A sprung caster steadies one corner of a warehouse truck, and the force on its wheel, about 3.2 kN on a level floor and 4.1 kN at most, has to be set at assembly in steps of no more than 200 N. The caster's top plate is 140 mm square and hangs under a flat bracket on four M10 bolts at the corners of a 110 mm square; packing between the two lowers the caster, and each millimetre adds 76 N at the wheel. There is room for up to 9 mm of packing, the air in the hall may be damp, and 480 pieces are needed a year.

The step in force sets the thickness. At 76 N/mm, a 1.9 mm stock sheet changes the wheel's force by 145 N, which is inside the 200 N asked. Four of them make 7.6 mm and fit the room, and a fitter lowers the force by taking plates out.

I make the shim as large as the caster's plate, 140 mm square with 10 mm corners. The clamped faces then bear all over, and even 4.1 kN presses them with only about 0.2 MPa. Four 11 mm holes on the 110 mm square clear the M10 bolts. I keep them closed, so that a shim can't creep out if a bolt loosens; the price is that the caster has to come down to change one.

Laser-cut S355 sheet is flat enough without machining. Zinc plating keeps the stack from rusting together.

CAD program (build123d, mm):

```python
"""Caster shim."""

import math
from build123d import *

T2 = 1.9
CLEAR = {3: 3.4, 4: 4.5, 5: 5.5, 6: 6.6, 8: 9.0, 10: 11.0, 12: 13.5}
CASTER_HOLES = 110
ADD = Mode.ADD
CUT = Mode.SUBTRACT


def corners_of(size, at=(0, 0), r=None):
    return [(at[0] + a * size[0] / 2, at[1] + b * size[1] / 2, *([r] if r else [])) for a, b in ((-1, -1), (1, -1), (1, 1), (-1, 1))]


def outline(corners, plane=Plane.XY):
    """A sketch from corners (u, v) or (u, v, radius)."""
    points, stations = [Vector(c[0], c[1]) for c in corners], []
    for k, (corner, p) in enumerate(zip(corners, points)):
        if len(corner) < 3 or not corner[2]:
            stations.append((p, None, p))
            continue
        a, b = (points[k - 1] - p).normalized(), (points[(k + 1) % len(points)] - p).normalized()
        half, r = math.acos(a.dot(b)) / 2, corner[2]
        stations.append((p + a * (r / math.tan(half)), p + (a + b).normalized() * (r / math.sin(half) - r), p + b * (r / math.tan(half))))
    edges = []
    for (start, middle, end), (following, _, _) in zip(stations, stations[1:] + stations[:1]):
        if middle is not None:
            edges.append(Edge.make_three_point_arc(start, middle, end))
        if (following - end).length > 1e-6:
            edges.append(Edge.make_line(end, following))
    return plane * Face(Wire(edges))


def prism(corners, z0, z1, plane=Plane.XY, mode=ADD):
    extrude(outline(corners, plane.offset(z0)), z1 - z0, dir=plane.z_dir, mode=mode)


def disc(d, z0, z1, at=((0, 0),), plane=Plane.XY, mode=ADD):
    extrude([plane.offset(z0) * Pos(*p) * Face(Wire.make_circle(d / 2)) for p in at], z1 - z0, dir=plane.z_dir, mode=mode)


def hole(d, z0, z1, at=((0, 0),), plane=Plane.XY):
    disc(d, z0, z1, at, plane, CUT)


CASTER_BOLTS = corners_of((CASTER_HOLES, CASTER_HOLES))
corners = corners_of((140, 140), r=10)
t = T2
holes = [(CLEAR[10], CASTER_BOLTS)]

with BuildPart() as part:
    prism(corners, 0, t)
    for d, at in holes:
        hole(d, 0, t, at)

result = part.part
```
